- With this the user shuts the release valve of a workshop press before pumping, and eases it open to let the ram rise.
- It sits on a round steel stem, 7.9 mm across, that stands out from the flat side of the pump.
- From that side, with the valve shut: the stem ends at 27.5 mm, and its 3 mm cross hole is at 15.5 mm. A 3 x 18 mm spring pin goes through it.
- A hexagon gland round the stem reaches out to 5.5 mm.
- Shutting takes 3 Nm; two turns open the valve and move the stem 2 mm outward.
- Hands are often oily, and fingers need room behind the part.
- Damp, dusty rooms.
- 1,500 a year.

Oily fingers slip on a round knob, so this one has three arms that reach about 32 mm from the axis. Pushed some 27 mm out, they need 3 / 0.027 = 111 N for 3 Nm, or 37 N each. The arms slope away from the pump, and behind their tips there is about 30 mm for fingers.

Milling such a shape from solid would be slow. Die-cast zinc gives it in one shot, and chrome plating protects it from damp. The die parts along the underside of the arms. The hub narrows below that line and the arms taper above it, so both halves release. The pin hole is drilled afterwards, which keeps slides out of the die. The bore is cast round a fixed core pin that tapers from 7.5 to 7 mm and draws with the die, and is then drilled out to 8 mm.

Cast solid, the hub would be 19 mm thick against about 5.5 mm in the arms, so it would cool last and could turn porous inside. Round the core its wall is about 5.5 to 6 mm, so the metal cools evenly; once drilled, the wall is 5 to 5.5 mm. At the pin the hub is 18.6 mm across, and the 18 mm pin stays below its surface. The hub starts 4 mm clear of the gland.

CAD program (build123d, mm):

```python
"""Knob. z = 0 is the hub's end toward the pump, 9.5 mm out from the pump's flat side with the valve shut; z points away from the pump.

The casting is drawn without its core, since the drilled bore is wider."""

from math import hypot
from build123d import *

KNOB_R = 32
KNOB_HUB_D = 19
KNOB_HUB_L = 12
KNOB_RISE = 10
KNOB_T = 6
KNOB_PIN_D = 3
KNOB_PIN_Z = 6
STEM_D = 8
RIGHT = (1, 0, 0)
ON_FLOOR = (Align.CENTER, Align.CENTER, Align.MIN)
CUT = Mode.SUBTRACT


def drill(at, along, d, depth, thread=None):
    with Locations(Plane(at, z_dir=along)):
        Cylinder(d / 2, depth, align=ON_FLOOR, mode=CUT)
        if thread:
            Cylinder(thread[0] / 2, thread[2], align=ON_FLOOR, mode=CUT)


def knob_casting():
    with BuildPart() as p:
        with BuildSketch(Plane.XZ) as section:
            hub, top = KNOB_HUB_D / 2, KNOB_HUB_L + KNOB_T
            Polygon((0, 0), (hub - 0.4, 0), (hub, KNOB_HUB_L), (KNOB_R + 2, KNOB_HUB_L + KNOB_RISE),
                    (KNOB_R + 2, top + KNOB_RISE), (hub, top), (0, top), align=None)
            fillet(section.vertices().sort_by_distance((hub, KNOB_HUB_L))[0], 1)
        revolve()
        with BuildSketch() as arms:
            Circle(hub + 3)
            with PolarLocations(KNOB_R / 2, 3):
                RectangleRounded(KNOB_R + 1, 13, 4)
            fillet([v for v in arms.vertices() if abs(hypot(v.X, v.Y) - hub - 3) < 0.01], 5)
        extrude(amount=top + KNOB_RISE, taper=1.5, mode=Mode.INTERSECT)
    return p.part


with BuildPart() as p:
    add(knob_casting())
    Hole(STEM_D / 2)
    drill((-KNOB_HUB_D, 0, KNOB_PIN_Z), RIGHT, KNOB_PIN_D, 2 * KNOB_HUB_D)

result = p.part
```
